Handle for the release of a QSFP+ cable plug: a technician hooks a finger in it and pulls straight back. x is measured rearward from the cage's mouth, z up from the nose's underside.

- It joins a stainless bridge 0.46 thick, top face z = 11.3, x = 11.3 to 16.4. The bridge has three slots 2.6 long (across the plug) and 1.2 wide, at x = 14.6, y = 0 and ±4.1.
- The shell under the bridge lies at z = 9.8 and ends at x = 18; the tab slides 1.8 over it.
- A cable boot reaches z = 9.15 as far as x = 30.5, and four legs leave behind it.
- Pull up to 30 N, with nothing that can work loose.
- End no more than 90 from the cage's mouth.
- 0 to 70 °C, 50,000 a year.

I mould the tab in PA6 V0 straight onto the bridge. Three webs fill its slots and join in one head above, so there is no fastener to loosen. The webs total 8.4 mm², and 30 N shears them at 3.6 MPa.

The strap fills the height under the bridge, less 0.1 mm over the shell, which makes it 0.94 mm thick. It runs flat above the boot and legs. Its waist is about 6.6 mm wide: 30/(6.6 x 0.94) = 4.8 MPa.

The ring's centre is at x = 68, behind the boot and above the legs, where the strap bends up to let a finger in, and its end at 78 mm stays inside the limit. A 17.3 mm opening takes a finger. The rim is 1.5 mm round, for 8.5 MPa in plain tension; it also bends as it pulls oval, so it needs a pull test. Three low ribs ahead of the ring give grip.

The model, in OpenSCAD:

```openscad
// QSFP pull tab.

$fn = 96;
eps = 0.01;

FIT = 0.1;
Q_DECK = 9.8;
Q_T = 0.46;
Q_BRIDGE_TOP = 11.3;
Q_TAB_Z = [Q_DECK + FIT, Q_BRIDGE_TOP - Q_T];
Q_RING_X = 68;
Q_RING_R = 9.4;
Q_RING_RIM = 1.5;
Q_STRAP = [[12.6, 6.2], [17, 5.4], [26, 4.1], [39, 3.3], [48, 3.8], [61.5, 6.9]];
Q_RIVET_X = 14.6;
Q_RIVET_L = 11.5;
Q_RIVET_W = 1.7;
Q_RIVET_H = 0.6;
Q_SLOTS = [for (k = [-1:1]) [Q_RIVET_X, 4.1 * k]];
Q_SLOT_L = 2.6;
Q_SLOT_W = 1.2;
Q_GRIPS = [[52, 5], [54, 6], [56, 7]];  // place and length of each rib
Q_GRIP_W = 0.8;
Q_GRIP_H = 0.2;
FILLET = 0.3;

// Smooth cubic spline through points p, with chord lengths as its parameter
function chord(p, i) = i == 0 ? 0 : chord(p, i - 1) + norm(p[i] - p[i - 1]);

function weight(a, b, c, d) = (a - c) * (a - d) / ((b - a) * (b - c) * (b - d));

// Slope at point a of the cubic through points a, b, c and d
function end_slope(p, t, a, b, c, d) =
    weight(t[a], t[b], t[c], t[d]) * (p[b] - p[a])
    + weight(t[a], t[c], t[b], t[d]) * (p[c] - p[a])
    + weight(t[a], t[d], t[b], t[c]) * (p[d] - p[a]);

// Settle the inner slopes m until curvature is continuous
function relax(p, t, m, rounds = 40) =
    rounds == 0 ? m : relax(p, t, [
        for (i = [0:len(p) - 1])
            i == 0 || i == len(p) - 1 ? m[i] :
            let (a = t[i] - t[i - 1], b = t[i + 1] - t[i])
            (3 * (b / a * (p[i] - p[i - 1]) + a / b * (p[i + 1] - p[i]))
                - b * m[i - 1] - a * m[i + 1]) / (2 * (a + b))
    ], rounds - 1);

function spline(p, steps = 24) =
    let (
        n = len(p) - 1,
        t = [for (i = [0:n]) chord(p, i)],
        m = relax(p, t, [
            for (i = [0:n])
                i == 0 ? end_slope(p, t, 0, 1, 2, 3) :
                i == n ? end_slope(p, t, n, n - 1, n - 2, n - 3) :
                [0, 0]
        ])
    )
    concat([
        for (i = [0:n - 1], k = [0:steps - 1])
            let (u = k / steps, v = 1 - u, h = t[i + 1] - t[i])
            (1 + 2 * u) * v * v * p[i] + u * u * (3 - 2 * u) * p[i + 1]
                + h * u * v * (v * m[i] - u * m[i + 1])
    ], [p[n]]);

// Slot along y, length over the round ends
module slot(length, width) {
    hull()
        for (s = [-1, 1])
            translate([0, s * (length - width) / 2])
                circle(d = width);
}

module strap() {
    side = spline(Q_STRAP);
    difference() {
        translate([0, 0, Q_TAB_Z[0]])
            linear_extrude(Q_TAB_Z[1] - Q_TAB_Z[0])
                polygon(concat(
                    side,
                    [for (i = [len(side) - 1:-1:0]) [side[i][0], -side[i][1]]]
                ));
        translate([Q_RING_X, 0, Q_TAB_Z[0] - eps])
            cylinder(r = Q_RING_R, h = Q_TAB_Z[1] - Q_TAB_Z[0] + 2 * eps);
    }
}

module ring() {
    translate([Q_RING_X, 0, (Q_TAB_Z[0] + Q_TAB_Z[1]) / 2])
        rotate_extrude($fn = 144)
            translate([Q_RING_R, 0])
                circle(d = Q_RING_RIM, $fn = 48);
}

module grip(length) {
    translate([0, 0, Q_TAB_Z[1] - eps])
        linear_extrude(Q_GRIP_H + eps)
            offset(r = FILLET)
                offset(delta = -FILLET)
                    square([Q_GRIP_W, length], center = true);
}

module webs() {
    for (p = Q_SLOTS)
        translate([p[0], p[1], Q_TAB_Z[1] - eps])
            linear_extrude(Q_T + 2 * eps)
                slot(Q_SLOT_L, Q_SLOT_W);
}

module head() {
    r = Q_RIVET_W / 2;
    translate([Q_RIVET_X, 0, Q_BRIDGE_TOP])
        hull()
            for (s = [-1, 1])
                translate([0, s * (Q_RIVET_L - Q_RIVET_W) / 2, 0])
                    rotate_extrude()
                        polygon(concat(
                            [[0, 0], [r, 0]],
                            [for (a = [0:7.5:90])
                                [r - FILLET + FILLET * cos(a),
                                 Q_RIVET_H - FILLET + FILLET * sin(a)]],
                            [[0, Q_RIVET_H]]
                        ));
}

union() {
    strap();
    ring();

    for (g = Q_GRIPS)
        translate([g[0], 0, 0])
            grip(g[1]);

    // Webs run through the bridge's slots and join in one head
    webs();
    head();
}
```
